Design the piece that joins a drone arm's outer tube to its hinge and lock. Origin: joint face, on the tube's axis; x outward, y toward the lock, z up.

The tube is 40 mm outside and starts at x = 17. A vertical 6 mm pin at (-7, -30) runs in two bushes, 8 mm outside, with 1 mm flanges. They turn in a slot 22.7 mm high whose floor, at y = -22.7, must end the fold at 114°. The opposite face is 50 mm across, with a 37 mm spigot 3 mm high, tapered 30° to the axis. An O-ring of 1.5 mm cord lies in a groove in that face, 39 to 43 mm across and 0.85 mm deep, and must seal against this piece. An M5 link crosses the face at y = 34 and pulls inward with 1.7 kN on a steel seat. The seat lies at x = 6.5, from y = 27 to 41 and z = ±20, on two M3 screws at (30.7, ±16.8). Cables need 30 mm.

The pin bears 2.7 kN, and thrust bends the joint upward with 70 N·m. The shut joint mustn't rock. Wet, dirty service; 9,000 a year.

A face that touches all round would rock on its high spots. I relieve it by 0.3 mm and leave two lands, at top and bottom. With the pin they make three points of support. The lands lie slightly toward the hinge, which gives the link more leverage. They stay outside the O-ring, which the relief leaves 1.5 - 0.85 - 0.3 = 0.35 mm of squeeze. At full thrust the upper one bears about 3.7 kN on 31 mm², 119 MPa, under the alloy's yield of about 160.

The body is die-cast A380, since collar, tongue and keeper come out in one shot. The collar is 50 mm outside and holds 55 mm of bonded tube, with two rivets underneath.

The tongue is faced to 20 mm over its bosses, so the two flanges bring it to 22. A heel reaching 12.5 mm from the pin meets the slot's floor at full fold.

The keeper is 6.1 mm thick at mid-height, with a 5.5 mm slot open outward, so the link swings in sideways. Where its milled face begins, it sees about 1,700 × 7.9 / 228 = 59 MPa. A conical recess takes the spigot with 0.25 mm of play.

CAD program (CadQuery, mm):

```python
"""Moving knuckle."""

import math
import cadquery as cq

FOLD = 114
PIVOT = (-7, -30)
PIN_LUG_R = 7
TONGUE_H, TONGUE_WEB, TONGUE_BOSS = 10, 9.7, 12     # half height over the two faced bosses, and as cast; the bosses' diameter
HEEL_R, HEEL_BLUNT = 12.5, 12                   # reach and angle of the heel that ends the fold
SLOT_FLOOR = PIVOT[1] + PIN_LUG_R + 0.3
BUSH_D = 8
COLLAR_D, COLLAR_L = 50, 72                     # moving knuckle
SOCKET_D, SOCKET_L = 40.15, 55                  # bonded seat of a tube
SPIGOT_D = 37
SPIGOT_TAPER = 30
SPIGOT_PLAY = 0.25
LANDS, LAND_R, FACE_RELIEF = (90, 115), 22, 0.3 # from and to, in degrees from the lock; their inner radius
STOCK = 0.4
DRAFT = 1.5
BLEND = 1
RIVET_HOLE = 4.1
OUTER_RIVETS = (32, 58)                         # underneath
BARREL = (-11, 33)
LINK_D = 5
KEEPER_X, KEEPER_Y, KEEPER_H, KEEPER_SLOT = 6.5, (26.5, 41), 20, 5.5
SADDLE_T = 1.3
CATCH_SCREWS = ((30.7, 16.8), (30.7, -16.8))
CAM_R = 9.5
CAM_THROW = 1.5
LEVER_PIN = (KEEPER_X + SADDLE_T + CAM_R + CAM_THROW, 36)
LINK_LEAN = math.degrees(math.atan2(LEVER_PIN[1] - BARREL[1], LEVER_PIN[0] - BARREL[0]))
KEEPER_SLOT_Y = BARREL[1] + (STOCK - BARREL[0]) * math.tan(math.radians(LINK_LEAN)) + (KEEPER_SLOT - LINK_D) / 2 - 0.02


def tan(degrees):
    return math.tan(math.radians(degrees))


def turned(x, y, degrees):
    c, s = math.cos(math.radians(degrees)), math.sin(math.radians(degrees))
    return x * c - y * s, x * s + y * c


def lathe(points):
    """A body of revolution: points are (x, radius) about X."""
    return cq.Workplane("XZ").polyline(points).close().revolve(360, (0, 0, 0), (1, 0, 0))


def drafted(outline, height, angle=DRAFT):
    """An outline raised to both sides of its plane, with draft from there."""
    return outline.extrude(height, taper=angle).mirror("XY", (0, 0, 0), union=True)


def around_pivot(radius, degrees):
    x, y = turned(radius, 0, degrees)
    return PIVOT[0] + x, PIVOT[1] + y


def touch(corner, side):
    """Where the tangent from a corner touches the pin lug, in degrees."""
    way = math.degrees(math.atan2(corner[1] - PIVOT[1], corner[0] - PIVOT[0]))
    return way + side * math.degrees(math.acos(PIN_LUG_R / math.dist(corner, PIVOT)))


def savers(at, length, width, top, floor):
    """Pockets above and below that keep the root of a lug thin."""
    outline = cq.Sketch().rect(length, width).vertices().fillet(1.2)
    return (
        cq.Workplane("XY", origin=(*at, floor))
        .placeSketch(outline)
        .extrude(top - floor + 1, taper=-3)
        .faces("<Z").edges().fillet(BLEND)
        .mirror("XY", (0, 0, 0), union=True)
    )


def socket_cut(mouth, way):
    """The bored seat of a tube, with its lead-in."""
    r = SOCKET_D / 2
    return lathe([(mouth, 0), (mouth, r + 0.6), (mouth + way * 0.6, r), (mouth + way * SOCKET_L, r), (mouth + way * SOCKET_L, 0)])


SEAT_R = SPIGOT_D / 2 + SPIGOT_PLAY
TONGUE_Y = PIVOT[1] + PIN_LUG_R


def moving_casting():
    r, seat = COLLAR_D / 2, SEAT_R - STOCK
    bearing = 180 + FOLD - math.degrees(math.asin((SLOT_FLOOR - PIVOT[1]) / HEEL_R))
    heel = [around_pivot(HEEL_R, bearing + a) for a in (0, HEEL_BLUNT)]
    root = (16, TONGUE_Y)

    # the tangents from the heel and from the root cross just outside the lug
    a, b = touch(heel[1], 1), touch(root, -1)
    notch = around_pivot(PIN_LUG_R / math.cos(math.radians((a - b) / 2)), (a + b) / 2)
    tongue = (
        cq.Workplane("XY")
        .moveTo(PIVOT[0], TONGUE_Y)
        .threePointArc((PIVOT[0] - PIN_LUG_R, PIVOT[1]), around_pivot(PIN_LUG_R, touch(heel[0], -1)))
        .polyline([*heel, notch, root, (24, -19), (-0.3, -19), (-0.3, TONGUE_Y)], includeCurrent=True)
        .close()
    )
    keeper = (
        cq.Sketch()
        .polygon([(STOCK, 12), (KEEPER_X + 0.9, 12), (KEEPER_X + 0.9, KEEPER_Y[1]), (STOCK, KEEPER_Y[1]), (STOCK, 12)])
        .vertices(">Y")
        .fillet(1.2)
    )
    boss = cq.Workplane("XY").pushPoints([PIVOT]).circle(TONGUE_BOSS / 2 + 0.5)

    def at_root(edge):
        """Edges where the tongue and the keeper run out on the collar."""
        box = edge.BoundingBox()
        ends = (edge.startPoint(), edge.endPoint())
        return (
            box.xmin > KEEPER_X
            and box.xmax < COLLAR_L / 2
            and all(abs(math.hypot(p.y, p.z) - r) < 0.01 for p in ends)
        )

    return (
        lathe([(-STOCK, 0), (-STOCK, r), (COLLAR_L - 3, r), (COLLAR_L, r - 1.6), (COLLAR_L, 0)])
        .union(drafted(tongue, TONGUE_WEB))
        .union(drafted(cq.Workplane("XY").placeSketch(keeper), KEEPER_H))
        .edges().filter(at_root).fillet(BLEND)
        .cut(lathe([(-STOCK, 0), (-STOCK, seat + STOCK * tan(SPIGOT_TAPER)), (3.5, seat - 3.5 * tan(SPIGOT_TAPER)), (6, 18.9), (COLLAR_L, 19.8), (COLLAR_L, 0)]))
        .union(drafted(boss, TONGUE_H + STOCK, 3))
        .cut(savers((2.5, -26.8), 5, 2.8, TONGUE_H, 2))
    )


# relief of the front face, around the lands
relief = cq.Workplane("YZ").center(TONGUE_Y + 30, 0).rect(60, 60).extrude(FACE_RELIEF)
for s in (1, -1):
    land = [(0, 0)] + [turned(30, 0, s * angle) for angle in LANDS[::s]]
    relief = relief.cut(cq.Workplane("YZ").polyline(land).close().extrude(FACE_RELIEF))
relief = relief.union(cq.Workplane("YZ").circle(LAND_R).extrude(FACE_RELIEF))

boss_facing = (
    cq.Workplane("XY", origin=(*PIVOT, TONGUE_H))
    .circle(TONGUE_BOSS / 2 + 0.4)
    .extrude(1)
    .mirror("XY", (0, 0, 0), union=True)
)

knuckle = (
    moving_casting()
    .cut(socket_cut(COLLAR_L, -1))
    .cut(cq.Workplane("XY").box(2, 60, 60, centered=(False, False, True)).translate((-2, TONGUE_Y, 0)))
    .cut(relief)
    .cut(boss_facing)
    .cut(lathe([(0, 0), (0, SEAT_R), (5, SEAT_R - 5 * tan(SPIGOT_TAPER)), (5, 0)]))
    .cut(cq.Workplane("XY").box(2, 20, 60, centered=(False, False, True)).translate((KEEPER_X, KEEPER_Y[0], 0)))
    .cut(cq.Workplane("YZ").center(KEEPER_SLOT_Y + 10, 0).slot2D(20 + KEEPER_SLOT, KEEPER_SLOT).extrude(KEEPER_X + 1))
    .cut(cq.Workplane("YZ").pushPoints(CATCH_SCREWS).circle(1.5).extrude(KEEPER_X + 1))
    .cut(cq.Workplane("XY").pushPoints([PIVOT]).circle(BUSH_D / 2).extrude(2 * TONGUE_H, both=True))
    .cut(cq.Workplane("XY").pushPoints([(x, 0) for x in OUTER_RIVETS]).circle(RIVET_HOLE / 2).extrude(-COLLAR_D))
)

result = knuckle
```
